A 0.72 kg gearmotor, 139 mm long, hangs from this part beneath a robot's deck and drives the arm by a chain running straight up. Taking the motor's axis at its front face as datum, the motor has a 25 mm boss 2.5 mm high, four M4 threads on a 32 mm circle at 45° and an 8 mm shaft; the sprocket's hub begins 10.7 mm ahead, and the chain runs 18 mm ahead and pulls with up to 610 N, more than the gearbox should carry. The flat surface above lies at 19.8 mm and is the underside of a 0.5 mm shim, exchanged for one of 0.2 to 1 mm to set the chain's slack, with two M4 screws coming down at 22 mm either side, 4 mm ahead of the face, and a chain cover fixes to the front by M3 screws 24.5 mm either side and 5 mm below the axis. The part's back is inside a closed hull, but rain and grit fall through the chain's slot in the deck into the cover and reach its front. 40 a year.

The gearbox can't take the chain's pull alone, so the bracket holds a bearing as well as the motor. It is an 8 mm plate of 6061-T6: 3 mm takes the motor's boss and 5 mm a sealed 688 bearing, 8 × 16 × 5. That leaves 2.7 mm to the sprocket's hub. Both seats are bored in one setting, since any offset would bend the motor's shaft.

The outline, 58 × 38.8 mm, is laser-cut. The chain pulls up 10 mm ahead of the bracket's front edge and tips it, so the two M4 screws, 4 mm behind that edge, carry about 760 N each. They also take the motor's 7.5 N m, which is 170 N over their 44 mm spacing, and its overhanging weight. Their threads run down from the top edge, with 2 mm of metal on each side.

The cover's two M3 threads go through the plate. The motor's four holes are plain, for screws from the front, with sealant under their heads, which stand in the wet inside the cover.

The model, in CadQuery:

```python
"""Motor bracket."""

import cadquery as cq

PITCH = {2: 0.4, 2.5: 0.45, 3: 0.5, 4: 0.7, 5: 0.8, 6: 1.0}  # ISO 261 coarse
CLEAR = {2: 2.4, 2.5: 2.9, 3: 3.4, 4: 4.5, 5: 5.5, 6: 6.6}  # ISO 273 medium
LEAD_IN = 0.4  # chamfer on seats, spigots and shaft ends
SHOULDER_MOTOR_SEAT = 15.99
CHAIN_PITCH = 6.35
HULL_TOP = 171.5
LID_Z = HULL_TOP
SHOULDER_Z = 229
WORM_M = 2
WORM_D = 22
WORM_WHEEL_TEETH = 22
WORM_Z = SHOULDER_Z - (WORM_D + WORM_M * WORM_WHEEL_TEETH) / 2
SHOULDER_LINKS, SPROCKET_TEETH = 28, 12
SHOULDER_MOTOR_Z = WORM_Z - (SHOULDER_LINKS - SPROCKET_TEETH) / 2 * CHAIN_PITCH
BACKING_T, MOTOR_BRACKET_T, MOTOR_BRACKET_HALF, MOTOR_BRACKET_LOW, MOTOR_BRACKET_SCREW = 6, 8, 29, -19, 22
CUP_SCREWS = [(-24.5, -5), (24.5, -5)]
SHIM_T = 0.5
BACKING_Z = LID_Z - BACKING_T

MOTOR_BRACKET_TOP, BOSS_SEAT = BACKING_Z - SHIM_T - SHOULDER_MOTOR_Z, 3


def tap(plane, points, m, depth):
    """A blind thread, drilled three pitches deeper."""
    holes = plane.pushPoints(points)
    thread = holes.circle(m / 2).extrude(depth)
    core = holes.circle(round(m - PITCH[m], 1) / 2).extrude(depth + 3 * PITCH[m])
    return thread.union(core)


# its origin is the motor's face
bracket = (
    cq.Workplane("XY", origin=(0, MOTOR_BRACKET_LOW, 0))
    .box(
        2 * MOTOR_BRACKET_HALF,
        MOTOR_BRACKET_TOP - MOTOR_BRACKET_LOW,
        MOTOR_BRACKET_T,
        centered=(True, False, False),
    )
    .edges("|Z and <Y")
    .fillet(6)
)

boss_r, seat_r = 25.1 / 2, SHOULDER_MOTOR_SEAT / 2
bore = (
    cq.Workplane("XZ")
    .polyline([
        (0, 0),
        (boss_r + LEAD_IN, 0),
        (boss_r, LEAD_IN),
        (boss_r, BOSS_SEAT),
        (seat_r + LEAD_IN, BOSS_SEAT),  # a sealed 688 takes the chain's pull off the gearbox
        (seat_r, BOSS_SEAT + LEAD_IN),
        (seat_r, MOTOR_BRACKET_T),
        (0, MOTOR_BRACKET_T),
    ])
    .close()
    .revolve(360, (0, 0), (0, 1))
)

motor_screws = cq.Workplane("XY").polarArray(16, 45, 360, 4).circle(CLEAR[4] / 2).extrude(MOTOR_BRACKET_T)
cup_screws = cq.Workplane("XY").pushPoints(CUP_SCREWS).circle(3 / 2).extrude(MOTOR_BRACKET_T)
backing_screws = tap(
    cq.Workplane("XZ", origin=(0, MOTOR_BRACKET_TOP, MOTOR_BRACKET_T / 2)),
    [(s * MOTOR_BRACKET_SCREW, 0) for s in (-1, 1)],
    4,
    11.5,
)

result = bracket.cut(bore).cut(motor_screws).cut(cup_screws).cut(backing_screws)
```
